- Base of a camera lift on a crawler's lid. It anchors the levelling link and stops the arm at both ends.
- Datum: lid top, x forward from the middle axle, y from the centreline.
- Lid: four M5 screws at x −64 and 139, y ±30.5. The body ends at x −158.
- Side plates 70 mm apart: M3 screws at z 3, x −176, −154, −110, −45, 20, 85.
- A block closes the front at x 148.
- Arm: 46 mm wide, pivot at x −150, z 36. Its flat end lies 28 mm behind the pivot and must stop with the arm at 67°, taking about 1 kN.
- Link: 8 mm pin at x −87, z 15, with 46.2 mm between its bushes; about 100 N.
- Carrier: comes down to z 26.6 at x 137. Stop it 4 to 5 mm lower.
- Wet sewer; 300 a year.

Both stops and the link's pivot must hold their places relative to each other, so they are milled from one piece of 6061.

The base is 6 mm thick, just enough for M3 threads in its edges. At the rear an 8 mm heel meets the arm's end, sloped by 23°, square to the arm at 67°, so that the faces touch flat. The heel's middle overhangs the body by 19 mm. The arm pushes square to the slope, so also rearward, 14 mm above the middle of the plate: the lever about the body's edge is 19 x cos 23° + 14 x sin 23° = 23 mm. There 1 kN gives 23 N m, or 55 MPa in a 70 x 6 mm section. Beside the rear window it is about 110 MPa, before the side plates help; 6061-T6 yields at about 275 MPa.

The link's lug is 46 mm wide, which fills the space between the bushes, and its 8 mm bore is reamed. At the front a 15 mm pad carries a boss up to z 22, where the carrier lands. Three windows between the screws take out about 130 g.

CAD program (CadQuery, mm):

```python
"""Lift tray. Carries both end stops of the lift: the heel meets the arm's foot, and the boss in front the carrier."""

import cadquery as cq

BODY_FRONT = 148
BASE_SCREW_X, BASE_SCREW_Y = (-64, 139), 30.5
PIVOT = (-150, 36)
LINK_OFFSET = (63, -21)
ARM_ANGLE = 66  # the long faces of arm and link
TRAY_HALF, TRAY_T, TRAY_PAD = 35, 6, 15
TRAY_REAR, HEEL_L, OVERTRAVEL = -181, 8, 1  # the heel stops the arm so many degrees past its top
BLOCK_TOP = 22
TRAY_SCREW_X = (-176, -154, -110, -45, 20, 85)
LINK_FOOT = (PIVOT[0] + LINK_OFFSET[0], PIVOT[1] + LINK_OFFSET[1])
ARM_HALF = 23
ARM_BACK = 42
BARREL_R = 28
EAR_R = 8
PIN_D = 8
PITCH = {2: 0.4, 2.5: 0.45, 3: 0.5, 4: 0.7, 5: 0.8, 6: 1}  # ISO 261 coarse threads
RIGHT, LEFT = SIDES = (-1, 1)

BASE_SCREWS = [(x, side * BASE_SCREW_Y) for x in BASE_SCREW_X for side in SIDES]
RAIL_HOLES = [(x, TRAY_T / 2) for x in TRAY_SCREW_X]


def block(x0, x1, half, z0, z1, r):
    """A block from x0 to x1 and z0 to z1, half wide to each side, with its upright edges rounded by r."""
    return (
        cq.Workplane("XY", origin=((x0 + x1) / 2, 0, z0))
        .rect(x1 - x0, 2 * half)
        .extrude(z1 - z0)
        .edges("|Z")
        .fillet(r)
    )


def tapped(body, points, y, d, engaged):
    """Blind threads in both sides for screws that go in by engaged, with room for the tap's lead."""
    for side in SIDES:
        plane = cq.Workplane("XZ", origin=(0, side * y, 0)).pushPoints(points)
        thread = plane.circle(d / 2).extrude(side * (engaged + 1.6 * PITCH[d]))
        core = plane.circle((d - PITCH[d]) / 2).extrude(side * (engaged + 3.2 * PITCH[d]))
        body = body.cut(thread).cut(core)
    return body


x, z = LINK_FOOT
arm_at_stop = (
    cq.Workplane("XZ", origin=(PIVOT[0], 0, PIVOT[1]))
    .transformed(rotate=(0, 0, ARM_ANGLE + OVERTRAVEL))
    .center(-BARREL_R / 2, ARM_BACK / 2)
    .rect(BARREL_R, ARM_BACK)
    .extrude(ARM_HALF + 1, both=True)
)
heel = (
    cq.Workplane("XY", origin=(TRAY_REAR + HEEL_L / 2, 0, TRAY_T))
    .box(HEEL_L, 2 * ARM_HALF, BLOCK_TOP - TRAY_T, centered=(True, True, False))
    .cut(arm_at_stop)  # takes 0.9 kN when the clutch slips
)
ear = (
    cq.Workplane("XY", origin=(x, 0, TRAY_T))
    .box(2 * EAR_R, 2 * ARM_HALF, z + EAR_R - TRAY_T, centered=(True, True, False))
    .edges("|Y and >Z")
    .chamfer(3)
    .faces(">Y")
    .workplane(origin=(x, ARM_HALF, z))
    .hole(PIN_D)
    .faces(">Y")
    .edges("%CIRCLE")
    .chamfer(0.3)
)

tray = (
    block(TRAY_REAR, BODY_FRONT, TRAY_HALF, 0, TRAY_T, 1)
    .union(heel)
    .union(block(BASE_SCREW_X[1] - 12, BODY_FRONT, TRAY_HALF, TRAY_T, TRAY_PAD, 1))
    .union(block(BASE_SCREW_X[1] - 12, BODY_FRONT, 12, TRAY_PAD, BLOCK_TOP, 1))  # stops the carrier a degree below the folded pose
    .union(ear)
)
for x0, x1 in ((-146, -104), (-52, 22), (36, 114)):
    tray = tray.cut(block(x0, x1, 21, 0, TRAY_T, 9))
tray = tray.cut(cq.Workplane("XY").pushPoints(BASE_SCREWS).circle(5.5 / 2).extrude(TRAY_PAD))
tray = tapped(tray, RAIL_HOLES, TRAY_HALF, 3, 6.1)

result = tray
```
